- Carries the front motor bearing of a robot joint and keeps gear grease out of the motor.
- Datum: the housing's shoulder, z = 0, forward positive. The housing's bore is 90.
- The gear's brim, whose face has a bore of 75, clamps the part from z = 4. Twelve M3 screws on Ø84 pass through both into the housing.
- Four 3 mm pins on Ø84, evenly spaced and each midway between two screws, run from the housing through the part into loose 3.2 holes in the brim. In a collision one pin carries 1,520 N.
- In front of the brim the gear is a flexing cup of bore 49.4 at rest, whose wall moves in and out by up to 0.22, free for this part up to z = 23.
- Bearing 30 × 42 × 7 at z = 2.6 to 9.6, held both ways by a shoulder, a 0.2 shim and a 1.5 mm snap ring.
- Shaft seal 30 × 40 × 7 at z = 11.5 to 18.5.
- 400 a year.

Bearing and seal would cost length behind the gear, so I put them in a hub that reaches into the cup. The hub is 47 across, 1.2 a side clear of the wall at rest and at least 0.98 as it flexes, and still leaves 2.5 mm round the bearing.

It is turned from 6061-T6. Rim, bearing seat and snap ring groove are cut in one chucking, which keeps the bearing true to the housing's bore. The bearing rests on a shoulder of bore 38, and the snap ring sits in a groove of 43.2 × 1.6.

The flange is 4 thick and 89.98 across. Its pin holes are 3.0 and are reamed together with the housing's. With loose holes here the pin would stand free between brim and housing and bend, so plate and housing stay a pair. Both are marked at the top, as the plate would go in four ways and the holes are reamed in only one. A face groove 0.75 deep takes a 1 mm O-ring against the brim, inside the screw circle, to keep the grease in.

CAD program (build123d, mm):

```python
"""Front plate.

z = 0 is the hub's front face and z runs rearward: the housing's shoulder, the brief's datum, lies at z = 19.
Sizes named _S or _END are distances behind the joint's output face.
"""

import math
from build123d import *

SLIP = 0.02
EDGE = 0.3  # lead-in and broken edge
CLEAR = {2: 2.4, 2.5: 2.9, 3: 3.4}
GEAR_D, GEAR_PCD, GEAR_N, GEAR_START = 90, 84, 12, 15
GEAR_END = 38.5
KEY_D = 3
KEY_N = 4
KEY_START = 30
BEARING_OD = 42
BEARING_W = 7
SEAL_OD, SEAL_W, SEAL_S = 40, 7, 24
BEARING_SHIM_T = 0.2  # chosen from 0.1 to 0.35 to fill the play at the outer ring
SNAP_T = 1.5
SNAP_GROOVE_W = 1.6
PLATE_GROOVE_D = 43.2
SHOULDER_S, PLATE_HUB_D, FRONT_PLATE_S, PLATE_BORE = 42.5, 47, 23.5, 38
FRONT_BEARING_S = 32.9
FRONT_BEARING_END = FRONT_BEARING_S + BEARING_W
BORE_SNAP_S = FRONT_BEARING_END + BEARING_SHIM_T
PLATE_GROOVE_S = BORE_SNAP_S + SNAP_T - SNAP_GROOVE_W
PLATE_ORING = (76, 1)
FACE_GROOVE_W, FACE_GROOVE_T = 1.5, 0.75


def circle_of(pcd, count, start=0):
    """Points evenly spaced on a circle."""
    turns = [math.radians(start + 360 * k / count) for k in range(count)]
    return [(pcd / 2 * math.cos(t), pcd / 2 * math.sin(t)) for t in turns]


GEAR_HOLES = circle_of(GEAR_PCD, GEAR_N, GEAR_START)
KEY_HOLES = circle_of(GEAR_PCD, KEY_N, KEY_START)


def section(outside, inside=()):
    """The half section of a turned piece, in the XZ plane."""
    corners = [*outside, *(inside[::-1] or [(0, outside[-1][1]), (0, outside[0][1])])]
    with BuildSketch(Plane.XZ) as half:
        with BuildLine():
            Polyline([(c[0] / 2, c[1]) for c in corners], close=True)
        make_face()
        for d, z, size in (c for c in corners if len(c) == 3):
            chamfer(half.vertices().sort_by_distance((d / 2, z))[0], size)
    return half.sketch


def band(outside, bore, z, width):
    """The half section of a plain ring."""
    return section([(outside, z), (outside, z + width)], [(bore, z), (bore, z + width)])


FRONT_PLATE_T, FRONT_FLANGE_Z = SHOULDER_S - FRONT_PLATE_S, GEAR_END - FRONT_PLATE_S
FRONT_PLATE_OUTSIDE = [(PLATE_HUB_D, 0, 0.5), (PLATE_HUB_D, FRONT_FLANGE_Z), (GEAR_D - SLIP, FRONT_FLANGE_Z, EDGE), (GEAR_D - SLIP, FRONT_PLATE_T, 0.5)]
FRONT_PLATE_INSIDE = [(d, s - FRONT_PLATE_S, *c) for d, s, *c in [
    (SEAL_OD, FRONT_PLATE_S, 0.5), (SEAL_OD, SEAL_S + SEAL_W), (PLATE_BORE, SEAL_S + SEAL_W), (PLATE_BORE, FRONT_BEARING_S),
    (BEARING_OD, FRONT_BEARING_S), (BEARING_OD, SHOULDER_S, EDGE)]]
FACE_GROOVE_D = sum(PLATE_ORING)

with BuildPart() as plate:
    revolve(section(FRONT_PLATE_OUTSIDE, FRONT_PLATE_INSIDE), Axis.Z)
    revolve(band(FACE_GROOVE_D + FACE_GROOVE_W, FACE_GROOVE_D - FACE_GROOVE_W, FRONT_FLANGE_Z, FACE_GROOVE_T), Axis.Z, mode=Mode.SUBTRACT)
    revolve(band(PLATE_GROOVE_D, PLATE_BORE, PLATE_GROOVE_S - FRONT_PLATE_S, SNAP_GROOVE_W), Axis.Z, mode=Mode.SUBTRACT)
    with Locations(*GEAR_HOLES):
        Hole(CLEAR[3] / 2)
    with Locations(*KEY_HOLES):
        Hole(KEY_D / 2)

result = plate.part
```
